Each of the five cranks under a shaker's platform turns in a bearing unit on a steel plate. Design the body of that unit; 2,000 a year.
- Datum: shaft axis; z = 0 at the plate's upper face.
- It holds two 6002 bearings (15 × 32 × 9 mm) with a 19 mm spacer between their outer rings. The stack stands on the plate, from z 0 to 37, and must not move upwards. Both bearings must be in line.
- Above them sits a shaft seal, 19 × 27 × 6 mm.
- Three M5 screws come up through the plate, on a 21.5 mm radius at 90°, 210° and 330°.
- A plastic drip tray rests on top at z 44, held by one M4 screw at 270° on the same radius. Its collar leaves 54.2 mm across at the top and more below.
- Worst load: 145 N sideways and 22 N·m at the plate, both turning with the shaft at up to 550 rpm, so the outer rings tend to creep.

Alignment comes first: both bearing seats are one straight bore, cut in one chucking, with the spacer between the rings. The body is turned from 6061-T6 bar.

The load turns with the shaft and would walk a loose outer ring round in its seat. The bore is therefore 31.975 mm, 0.025 mm under the ring, and retaining compound helps when the aluminium is warm. At z 37 it narrows to 27 mm. This step stops the upper ring with a 2.5 mm shoulder, and the same 27 mm bore takes the shaft seal.

The outside is 54 mm across, which leaves 3 mm of metal on either side of the M5 threads and just fits under the collar. If one screw held the whole 22 N·m about the far rim, 48.5 mm away, it would pull 22 / 0.0485 = 454 N, which is little for an M5; the threads are 12 mm deep. The height of 44 mm brings the top face up to the drip tray, with a 9 mm deep M4 thread for its screw.

The part in FreeCAD (millimetres):

```python
"""Bearing housing."""

import math
import FreeCAD as App
import Part
from FreeCAD import Vector

RACE, BEARING_W = 32, 9  # sealed bearing 6002 C3
SEAT_D = RACE - 0.025  # N7 with retaining compound: the load turns round the outer rings, and warm aluminium lets go
HOUSING_D, HOUSING_H, LIP_D, BOLT_R, SPACER_H = 54, 44, 27, 21.5, 19
HOUSING_BOLTS = [Vector(BOLT_R * math.cos(math.radians(a)), BOLT_R * math.sin(math.radians(a)), 0) for a in (90, 210, 330)]
HOUSING_TAPS = {5: 12, 4: 9}  # thread depths
UP = Vector(0, 0, 1)
DOWN = Vector(0, 0, -1)


def drill(part, points, d, depth, way=UP):
    """Holes in the part, from each point along way."""
    return part.cut([Part.makeCylinder(d / 2, depth, p, way) for p in points])


def turned(*points):
    """A solid of revolution about z from its (radius, z) outline."""
    outline = [Vector(r, 0, z) for r, z in points]
    face = Part.Face(Part.makePolygon(outline + outline[:1]))
    return face.revolve(Vector(0, 0, 0), UP, 360)


r, seat = HOUSING_D / 2, 2 * BEARING_W + SPACER_H
housing = turned((RACE / 2 + 0.5, 0), (r, 0), (r, HOUSING_H), (LIP_D / 2, HOUSING_H),
                 (LIP_D / 2, seat), (SEAT_D / 2, seat), (SEAT_D / 2, 0.5))
housing = drill(housing, HOUSING_BOLTS, 5, HOUSING_TAPS[5])
housing = drill(housing, [Vector(0, -BOLT_R, HOUSING_H)], 4, HOUSING_TAPS[4], DOWN)

result = housing
Part.show(result)
```
